Carrier for a small winch under a delivery drone. Datum: drum axis and the drum's middle plane; x along the axis, y to the rear, z up, in mm.

- Hangs from four clamps with flat undersides at z 31 and M3 threads at x ±72.5 and ±82.5, y -36 and 28.
- Gear motor, 480 g: its face sits at x 42, shaft on the axis, with a 13 mm pilot and M4 threads at y -35 and 13, z ±15. Its body lies outward.
- Fixed drum axle: seat at x -42, spigot 12 mm, two M3 screws at z ±10.5.
- Below the drum (50 across): a line outlet with an M8 neck at x 0, y 15.75, a sensor with an M8 neck at x -19, y 15.75, and a hood screwed on at x 0, y ±30.5.
- A snagged line pulls down with 200 N.
- Stay within x ±100, y -60 to 45, and above z -45.
- 100 a year, as light as practical.

Motor, axle, outlet and clamps need two upright faces, a floor and two ledges. One strip of sheet gives all of them: a hat section with four bends, and no joints to slip out of line.

I use 2 mm 5052, which bends well at an inside radius of 2 mm. The strip is 80 mm wide. All holes are laser-cut in the flat, so their positions don't depend on later drilling.

The snag puts 100 N on each ledge, 30.5 mm from the upright to the nearest screws. That is 3,050 N mm on 80 x 2² / 6 = 53 mm³, or 57 MPa. Each ledge also has a 30 mm hole for lightness. With the screw holes, it leaves about 44 mm of width at the worst section, 22 mm of it behind the hole. The line runs down at y 15.75, well behind the clamps' middle at y -4, so the rear clamps take 51.75 / 64 = 81% of the load. That is 81 N x 30.5 mm = 2,470 N mm on 22 x 2² / 6 = 15 mm³, or about 165 MPa. It is 85% of the yield (193 MPa in the H32 temper), too close for a load that any delivery can bring.

So the two 30 mm holes must be left out before the frame is made. That adds only 8 g. The rear half of each ledge then keeps 37 mm of width, and the stress falls to about 100 MPa, half the yield.

The motor's screws go in from inside, between the uprights. Four 8 mm holes in the opposite upright let the driver reach them.

The part in build123d (millimetres):

```python
"""Winch frame."""

import math
from build123d import *

M3, M4 = 3.4, 4.5  # clearance holes
HALF_GAP = 27
PLATE_T = 2
PLATE_Z = HALF_GAP + PLATE_T
RAIL_X = 77.5
RAIL_Z = -55
RAIL_SCREW = 5
WINCH_AT, WINCH_T, WINCH_CHEEK, WINCH_FLOOR, WINCH_FLANGE, WINCH_Y, WINCH_CLAMPS = (0, 24, -112), 2, 40, -38, 90, (-44, 36), (-36, 28)
DRUM_OUT = [(24.5, -10), (25, -9.5), (25, -7.5), (24.5, -7), (12, -7), (12, 7), (24.5, 7), (25, 7.5), (25, 9.5), (24.5, 10), (11, 10), (11, 37.5), (10.5, 38)]
LINE_FULL = 19.5
WINCH_WINDOW = (68, 30)
AXLE_SCREW = 10.5
GEARBOX_HOLES = [(y, z) for y in (-35, 13) for z in (-15, 15)]
GUARD_SCREW = 30.5
HOME_X = -19
LINE_Y = (DRUM_OUT[4][0] + LINE_FULL) / 2  # the line's radius falls from 19 to 12.5 as it runs out; the mean is taken
WINCH_TOP = 2 * RAIL_Z + PLATE_Z - WINCH_AT[2]
RIGHT = Rot(0, 90, 0)
LEFT = Rot(0, -90, 0)
HIGH = (Align.CENTER, Align.CENTER, Align.MAX)
BOTH = (-1, 1)


def corners(x, y):
    return [(i * x, j * y) for i in BOTH for j in BOTH]


def drill(d, depth, *places):
    """Holes from each place down its -z."""
    with Locations(*places):
        Cylinder(d / 2, depth, align=HIGH, mode=Mode.SUBTRACT)


def strip(path, radii, t):
    """The edge view, in the xz plane, of a strip whose middle follows the path."""
    with BuildSketch(Plane.XZ) as section:
        with BuildLine():
            sides = []
            for side in BOTH:
                runs = [(Vector(b) - Vector(a)).normalized() for a, b in zip(path, path[1:])]
                shifts = [Vector(-r.Y, r.X) * side * t / 2 for r in runs]
                here = start = Vector(path[0]) + shifts[0]
                for k, radius in enumerate(radii):
                    angle = math.radians(runs[k].get_angle(runs[k + 1]))
                    back = (radius + t / 2) * math.tan(angle / 2)
                    enter, leave = Vector(path[k + 1]) - runs[k] * back + shifts[k], Vector(path[k + 1]) + runs[k + 1] * back + shifts[k + 1]
                    Line(here, enter)
                    TangentArc(enter, leave, tangent=runs[k])
                    here = leave
                Line(here, Vector(path[-1]) + shifts[-1])
                sides.append((start, Vector(path[-1]) + shifts[-1]))
            Line(sides[0][0], sides[1][0])
            Line(sides[0][1], sides[1][1])
        make_face()
    return section.sketch


WINCH_HALF = [(WINCH_CHEEK + WINCH_T / 2, WINCH_FLOOR - WINCH_T / 2), (WINCH_CHEEK + WINCH_T / 2, WINCH_TOP - WINCH_T / 2), (WINCH_FLANGE, WINCH_TOP - WINCH_T / 2)]
WINCH_PATH = [(-x, z) for x, z in WINCH_HALF[::-1]] + WINCH_HALF
WINCH_HOLES = [(i * RAIL_X + j * RAIL_SCREW, y) for y in WINCH_CLAMPS for i, j in corners(1, 1)]

face = WINCH_CHEEK + WINCH_T
with BuildPart() as frame:
    extrude(Pos(0, WINCH_Y[0], 0) * strip(WINCH_PATH, [WINCH_T] * 4, WINCH_T), WINCH_Y[1] - WINCH_Y[0], dir=(0, 1, 0))
    drill(M3, WINCH_T, *[Pos(x, y, WINCH_TOP) for x, y in WINCH_HOLES])
    with Locations(*[(i * WINCH_WINDOW[0], sum(WINCH_CLAMPS) / 2, WINCH_TOP) for i in BOTH]):
        Cylinder(WINCH_WINDOW[1] / 2, WINCH_T, align=HIGH, mode=Mode.SUBTRACT)
    drill(14, WINCH_T, Pos(face, 0, 0) * RIGHT)
    drill(M4, WINCH_T, *[Pos(face, y, z) * RIGHT for y, z in GEARBOX_HOLES])
    drill(8, WINCH_T, *[Pos(-face, y, z) * LEFT for y, z in GEARBOX_HOLES])  # for the driver
    drill(12.2, WINCH_T, Pos(-face, 0, 0) * LEFT)
    drill(M3, WINCH_T, *[Pos(-face, 0, i * AXLE_SCREW) * LEFT for i in BOTH])
    drill(8.2, WINCH_T, *[Pos(x, LINE_Y, WINCH_FLOOR) for x in (0, HOME_X)])
    drill(M3, WINCH_T, *[Pos(0, i * GUARD_SCREW, WINCH_FLOOR) for i in BOTH])

result = frame.part
```
